A gearmotor drives a robot's track sprocket through one pair of spur gears in grease. This is the small gear. Heights are in mm from the gearbox flange.

- Shaft: 32.03 diameter, from a 40 diameter shoulder at 5 to its end at 42, with an M10 thread in the end. Key 10 x 8 x 36 with round ends, standing 3 proud.
- An M10 button-head screw with a 40 x 2.5 washer holds the gear on.
- Mating gear: 60 teeth, module 2.5, 20 degrees, face from 23 to 50, on 125 centres.
- An 80 diameter hole surrounds the shaft up to 20. Screw heads on a 105 circle reach 19.5. The case's ceiling is at 53.
- 167 N m at peak, 87 rated, 150 rpm, both ways.
- 200 a year.

The centre distance leaves 40 teeth, 100 mm pitch diameter. At peak the tooth force is 167 / 0.05 = 3.3 kN. Over a 27 mm face that is roughly 120 MPa of tooth bending, light for case-hardened 16MnCr5, which is chosen for wear under shock in both directions.

The teeth stand from 23 to 50, above the screw heads. A 50 mm hub reaches down through the 80 mm hole to the shaft's shoulder, which lengthens the seat to 37 mm. The key's flank takes 10.4 kN on 26 x 3 mm, or 134 MPa; the shrink fit shares that load.

The outer face is recessed 80 mm wide, down to 42.5. There the washer clamps the gear half a millimetre beyond the shaft's end, and the screw's head stops at 50.5. On the gear's outer face it would hit the ceiling.

The blank is turned, broached and hobbed. After hardening, the 32 mm bore is ground true for the shrink fit.

CAD program (build123d, mm):

```python
"""Pinion."""

from math import acos, cos, degrees, pi, radians, sin, tan
from build123d import *

MODULE = 2.5
PINION_TEETH = 40
BACKLASH = 0.2
GEAR_Z = 23
GEAR_W = 27
LEAD_IN = 1
REDUCER_SHAFT, PINION_HUB_Z = (32, 42), 5
KEY = (10, 8, 5, 3.3)


def polar(r, angle, centre=(0, 0)):
    return centre[0] + r * cos(radians(angle)), centre[1] + r * sin(radians(angle))


def outline(points, radius=0):
    """A closed polygon in either sense, with round corners if a radius is given."""
    area = sum(a[0] * b[1] - a[1] * b[0] for a, b in zip(points, points[1:] + points[:1]))
    face = Face(Wire.make_polygon(points if area > 0 else points[::-1]))
    return face.fillet_2d(radius, face.vertices()) if radius else face


def holes(plane, points, d, depth):
    """Round holes from plane, depth along its normal."""
    extrude([plane * Face(Wire.make_circle(d / 2)).moved(Pos(*p)) for p in points], depth, dir=plane.z_dir, mode=Mode.SUBTRACT)


def keyway(bore, key):
    """A hub's keyway toward +x (DIN 6885)."""
    return outline([(0, -key[0] / 2), (keyway_to(bore, key), -key[0] / 2), (keyway_to(bore, key), key[0] / 2), (0, key[0] / 2)])


def keyway_to(bore, key):
    return bore / 2 + key[3]


def lead_ins(plane, points, d, size):
    """Chamfers the mouths of holes that go in from plane along its normal."""
    mouths = [plane * Face(Wire.make_circle(d / 2 + size)).moved(Pos(*p)) for p in points]
    extrude(mouths, size, dir=plane.z_dir, taper=45, mode=Mode.SUBTRACT)


def involute_gear(teeth):
    """Spur gear with a pressure angle of 20 degrees and a tooth on +x."""
    pitch = MODULE * teeth / 2
    base, root, tip = pitch * cos(radians(20)), pitch - 1.25 * MODULE, pitch + MODULE
    roll = lambda r: degrees(tan(acos(min(base / r, 1))) - acos(min(base / r, 1)))
    half = lambda r: degrees((pi * MODULE / 2 - BACKLASH) / (2 * pitch)) + roll(pitch) - roll(r)
    flank = (root, pitch - MODULE / 4, tip)
    edges = []
    for k in range(teeth):
        at, gap = k * 360 / teeth, 180 / teeth
        edges.append(Edge.make_three_point_arc(*(polar(r, at - half(r)) for r in flank)))
        edges.append(Edge.make_three_point_arc(*(polar(tip, at + f * half(tip)) for f in (-1, 0, 1))))
        edges.append(Edge.make_three_point_arc(*(polar(r, at + half(r)) for r in reversed(flank))))
        edges.append(Edge.make_three_point_arc(*(polar(root, at + gap + f * (gap - half(root))) for f in (-1, 0, 1))))
    return Face(Wire(edges))


def level(z):
    return Plane.XY.offset(z)


UP = (0, 0, 1)
STANDING = (Align.CENTER, Align.CENTER, Align.MIN)
TEETH_END_Z = GEAR_Z + GEAR_W
PINION_HUB_D, PINION_RECESS_D, PINION_SEAT_Z = 50, 80, REDUCER_SHAFT[1] + 0.5

with BuildPart() as part:
    extrude(level(GEAR_Z) * involute_gear(PINION_TEETH), GEAR_W, dir=UP)
    with Locations((0, 0, PINION_HUB_Z)):
        Cylinder(PINION_HUB_D / 2, GEAR_Z - PINION_HUB_Z, align=STANDING)
    holes(Plane.XY, [(0, 0)], REDUCER_SHAFT[0], TEETH_END_Z)
    lead_ins(level(PINION_HUB_Z), [(0, 0)], REDUCER_SHAFT[0], LEAD_IN)
    holes(level(PINION_SEAT_Z), [(0, 0)], PINION_RECESS_D, GEAR_W)
    extrude(keyway(REDUCER_SHAFT[0], KEY), TEETH_END_Z, mode=Mode.SUBTRACT)

result = part.part
```
